Where the 5 mm cable of a care-bed actuator leaves the housing, it needs a seal against splashing and protection from being bent, pulled and twisted. The wall there is 3 mm thick, with an 8.1 mm round hole split across its middle, because the housing closes in two halves round whatever lies in it. Inside, two ribs stand 11.75 mm apart, centred on the hole, and reach 6.5 mm in from the outer face. The cable is already cut to length when it arrives at this step. Make it for 100,000 actuators a year.

Moulding TPU directly onto the cable seals and grips the sheath with no clamp. The split hole means nothing has to be threaded through, so the part can have a flange on both sides of the wall.

Between the flanges the neck is 8.8 mm across. The closing halves squeeze it by 0.7 mm in their 8.1 mm hole, and that is the seal. The inner flange holds against a pull. It is 11.6 mm square, so it fits between the ribs and stops a twisted cable from turning in the wall.

Outside, a 17 mm head covers the hole. Beyond it the sleeve tapers from 12.4 to 6.5 mm, and ends 37 mm from the wall with no rim. It gets softer along the taper, and so spreads the cable's bend. With TPU about as stiff as the cable, the 6.5 mm end is (6.5/5)⁴ = 2.9 times as stiff as the bare cable. A taper that stopped at 9.4 mm would leave a step of (9.4/5)⁴ = 12.5 times, and the bend would gather where the sleeve ends. The cable lies in the mould's parting.

CAD program (CadQuery, mm):

```python
"""Grommet. Moulded onto the cable; z runs outward from the wall's outer face. It is fitted turned by 45 degrees about z, so that the square's sides lie along the ribs."""

import cadquery as cq

WALL = 3
CABLE_D = 5
GROMMET_D = 17
GROMMET_L = 37
GROMMET_HEAD = 17
GROMMET_NECK = 8.8
GROMMET_SQUARE = 11.6

r, neck, cable, corner = GROMMET_D / 2, GROMMET_NECK / 2, CABLE_D / 2, GROMMET_D / 2 - 0.7
grommet = (
    cq.Workplane("XZ")
    .polyline([
        (cable, -WALL - 3.2), (corner, -WALL - 3), (corner, -WALL - 0.6), (neck, -WALL - 0.2), (neck, -0.1),
        (r, 0.1), (r, GROMMET_HEAD), (6.2, GROMMET_HEAD + 1), (3.25, GROMMET_L), (cable, GROMMET_L),
    ])  # the sleeve ends thin, to spread the cable's bend
    .close()
    .revolve(360, (0, 0, 0), (0, 1, 0))
    .edges("%CIRCLE")
    .filter(lambda e: abs(e.Center().z - GROMMET_HEAD) < 0.01)
    .fillet(1)
)
around_square = (  # the inner flange is square, so that the cable can't twist it
    cq.Workplane("XY", origin=(0, 0, -WALL))
    .transformed(rotate=(0, 0, 45))
    .circle(r)
    .rect(GROMMET_SQUARE, GROMMET_SQUARE)
    .extrude(-2 * WALL)
)

result = grommet.cut(around_square)
```
